This is the lower shell of a toy robot's control box. Datum: middle of the underside, Y to the back, Z up. The lid, 60 × 80 mm with 4 mm corners and 1.6 mm walls, meets it at z = 12.5. Screws of 2.2 × 8 mm rise into lid bosses at (±10.5, -21.5) and (±14.7, 34).

The main board, 56 × 76 × 1.6 mm, has its underside at z = 10.9 and is cut away round the front screws and, 5.1 mm in from both edges, at its rear corners. The front screws clamp a second 1.6 mm board, underside at z = 31.6. A battery of 31 × 47 × 9 mm with pads is centred at y = 6.3; its wires leave forward and rise through a window in the main board at (-2.5, -21.5).

Pins of 4.8 mm, pressed in with 25 N, open 5.2 mm lips 7.1 mm deep. They enter upward at (±8, -28) and (±24, -20 to 20 every 8), and level at z = 4: front x = 0, ±8, ±16, sides y = ±28. Nothing pushed through these holes may touch the battery, and a failing cell mustn't ignite the shell. 10,000 yearly.

The battery decides the material and the plan. Flame-retardant ABS, 1.6 mm thick, makes the shell. A 1.3 mm wall runs right round a bay of 31.5 × 52 mm, which leaves 5 mm of length for the wires. It rises to z = 10.6, only 0.3 mm under the main board, so a stick in a pin hole ends outside it.

Each upright pin gets a post 7.1 mm high, so the lips open just above it. The level pins get blocks with a gap behind for their lips.

The front screws must reach a board at z = 31.6. Two hollow posts rise through the main board, and the screw heads sit deep inside on a 1.6 mm seat. That leaves 8 − 1.6 − 1.6 = 4.8 mm of thread in the lid. Pegs at the rear corners locate the lid.

It is injection moulded. The core forms the inside, pins in the cavity the underside's holes, and three slides the level ones.

The part in build123d (millimetres):

```python
"""Hub base."""

import math
from functools import cache
from build123d import *

PITCH = 8
BEAM_W = 7.4
HOLE_D, HOLE_L, SINK_D = 4.85, 6.2, 6.2  # standard brick pin hole: bore at its waist, length between the counterbores, counterbore
DRAFT = 0.7
CORE_DRAFT = 1
HUB_W = 60
HUB_L = 80
HUB_CORNER_R = 4
WALL = 1.6
SEAM_Z = 12.5
FRONT_HOLES_X = [PITCH * i for i in range(-2, 3)]
SIDE_HOLE_Y, SIDE_SLOTS_Y, SIDE_SLOT = 28, (-16, 0, 16), (3, 2.4, 8.5)
FOOT_HOLES = [(s * 8, -28) for s in (-1, 1)] + [(s * 24, y) for s in (-1, 1) for y in (-20, -12, -4, 4, 12, 20)]
BOARD_T = 1.6
MAIN_Z = SEAM_Z - BOARD_T
TOP_Z = 31.6
POSTS, POST_D = [(s * 10.5, -21.5) for s in (-1, 1)], 7.4
REAR_BOSSES = [(s * 14.7, 34) for s in (-1, 1)]
CORNER_PEG_D, CORNER_PEG_H = 4.6, 1.6
CLEAR_D = 2.4
HEAD_ROOM_D = 4.8
SEAT_T = 1.6
BAY, BAY_Y, BAY_WALL, BAY_TOP = (31.5, 52), 4.05, 1.3, 10.6  # the closed bay of the pack and its lead
LOW = (Align.CENTER, Align.CENTER, Align.MIN)


def slope(height, angle=DRAFT):
    return height * math.tan(math.radians(angle))


CORNER_PEGS = [(s * (HUB_W / 2 - HUB_CORNER_R), HUB_L / 2 - HUB_CORNER_R) for s in (-1, 1)]


def turned(points, axis=Axis.Z):
    """A solid of revolution from (radius, height) points; about X they are (x, radius)."""
    with BuildPart() as solid:
        with BuildSketch(Plane.XZ if axis == Axis.Z else Plane.XY):
            with BuildLine():
                Polyline(*points, close=True)
            make_face()
        revolve(axis=axis)
    return solid.part


def post(diameter, height, draft=DRAFT):
    """A round boss or core pin that narrows as it rises from z = 0."""
    return turned([(0, 0), (diameter / 2, 0), (diameter / 2 - slope(height, draft), height), (0, height)])


def block(length, width, height, draft=DRAFT, corner=0):
    """A rib or pocket that narrows as it rises from z = 0."""
    with BuildPart() as solid:
        with BuildSketch():
            RectangleRounded(length, width, corner) if corner else Rectangle(length, width)
        extrude(amount=height, taper=draft)
    return solid.part


@cache
def pin_hole(sink_d=SINK_D, draft=DRAFT):
    """The standard pin hole along Z, with a counterbore at each end."""
    bore, sink, half = HOLE_D / 2, sink_d / 2, HOLE_L / 2
    side = [(0, PITCH / 2), (sink, PITCH / 2), (sink - slope(PITCH / 2 - half, CORE_DRAFT), half), (bore + slope(half, draft), half)]
    return turned([*side, *[(bore, 0)] * (draft > 0), *[(r, -z) for r, z in side[::-1]]])


def base_holes():
    """Where the level pin holes enter the base: x, y, turn; turned by 0 it faces -Y."""
    return [(x, -HUB_L / 2, 0) for x in FRONT_HOLES_X] + [(s * HUB_W / 2, t * SIDE_HOLE_Y, 90 * s) for s in (-1, 1) for t in (-1, 1)]


def side_slots():
    return [(s * (HUB_W - SIDE_SLOT[1]) / 2, y) for s in (-1, 1) for y in SIDE_SLOTS_Y]


def base_body(inset=0):
    """The base's skin from the seam down, or the same set in by so much."""
    with BuildPart() as base:
        with BuildSketch(Plane.XY.offset(SEAM_Z).reverse()):
            RectangleRounded(HUB_W - 2 * inset, HUB_L - 2 * inset, HUB_CORNER_R - inset)
        extrude(amount=SEAM_Z - inset, taper=DRAFT)
    return base.part


def bay_wall():
    """It runs all round the pack and up to the main board, so that nothing pushed through a pin hole reaches the cells."""
    height = BAY_TOP - WALL / 2
    with BuildPart() as wall:
        with Locations((0, BAY_Y, WALL / 2)):
            add(block(BAY[0] + 2 * BAY_WALL, BAY[1] + 2 * BAY_WALL, height, corner=BAY_WALL + 0.5))
        with Locations(Location((0, BAY_Y, BAY_TOP), (180, 0, 0))):
            add(block(BAY[0] + 2 * slope(height), BAY[1] + 2 * slope(height), height, corner=0.6), mode=Mode.SUBTRACT)
    return wall.part


lip = (PITCH + HOLE_L) / 2  # a pin's lip springs out this far from the face
with BuildPart() as base:
    add(base_body())
    add(base_body(WALL), mode=Mode.SUBTRACT)
    with Locations(*FOOT_HOLES):
        add(post(BEAM_W - 0.2, lip))
    with Locations(*[Location((x, y, 0), turn) * Location((0, lip / 2 + 0.4, WALL / 2)) for x, y, turn in base_holes()]):
        add(block(PITCH + 0.4, lip - 0.7, PITCH - 0.3 - WALL / 2))
    with Locations(*[Location((x, y, WALL - 0.5), turn) * Location((0, lip + 0.55, 0)) for x, y, turn in base_holes()]):  # room for the lips
        Box(SINK_D, 1.1, PITCH, align=LOW, mode=Mode.SUBTRACT)
    with Locations(*[(x - math.copysign(1, x), y, WALL / 2) for x, y in side_slots()]):  # they also carry the main board's edges
        add(block(SIDE_SLOT[1] + 0.6, SIDE_SLOT[0] + 2.6, MAIN_Z - WALL / 2))
    with Locations(*[(x + math.copysign(0.5, x), y) for x, y in side_slots()]):
        add(block(SIDE_SLOT[1] + 1, SIDE_SLOT[0], SIDE_SLOT[2]), mode=Mode.SUBTRACT)
    add(bay_wall())
    for spots, top in ((POSTS, TOP_Z), (REAR_BOSSES, MAIN_Z)):
        with Locations(*spots):
            add(post(POST_D, top))
            add(post(HEAD_ROOM_D + slope(top), top - SEAT_T), mode=Mode.SUBTRACT)
            Cylinder(CLEAR_D / 2, top, align=LOW, mode=Mode.SUBTRACT)
    with Locations(*[(x, y, WALL / 2) for x, y in CORNER_PEGS]):  # they enter the lid's rear corners
        add(post(CORNER_PEG_D + 0.8, SEAM_Z - WALL / 2))
        with Locations((0, 0, SEAM_Z - WALL / 2)):
            add(post(CORNER_PEG_D, CORNER_PEG_H, draft=5))
    with Locations(*[Location((x, y, SEAM_Z + CORNER_PEG_H), (180, 0, 0)) for x, y in CORNER_PEGS]):
        add(post(CORNER_PEG_D - 2.2, SEAM_Z + CORNER_PEG_H - WALL), mode=Mode.SUBTRACT)
    with Locations(*[(x, y + POST_D / 2, WALL / 2) for x, y in REAR_BOSSES]):  # webs to the rear wall
        add(block(2 * WALL + 0.8, WALL + 0.6, MAIN_Z - WALL / 2))
    with Locations(*[(x, y, PITCH / 2) for x, y in FOOT_HOLES]):
        add(pin_hole(), mode=Mode.SUBTRACT)
    with Locations(*[Location((x, y, PITCH / 2), turn) * Location((0, 0, 0), (-90, 0, 0)) for x, y, turn in base_holes()]):
        Cylinder(HOLE_D / 2, PITCH + 0.1, align=LOW, mode=Mode.SUBTRACT)
        Cylinder(SINK_D / 2, PITCH - HOLE_L, mode=Mode.SUBTRACT)
    with Locations(*[Location((x, y, 0), turn) for x, y, turn in base_holes() if turn]):  # on the sides, each counterbore runs out to the underside
        add(block(SINK_D + 0.2, PITCH - HOLE_L + 0.2, PITCH / 2), mode=Mode.SUBTRACT)

result = base.part
```
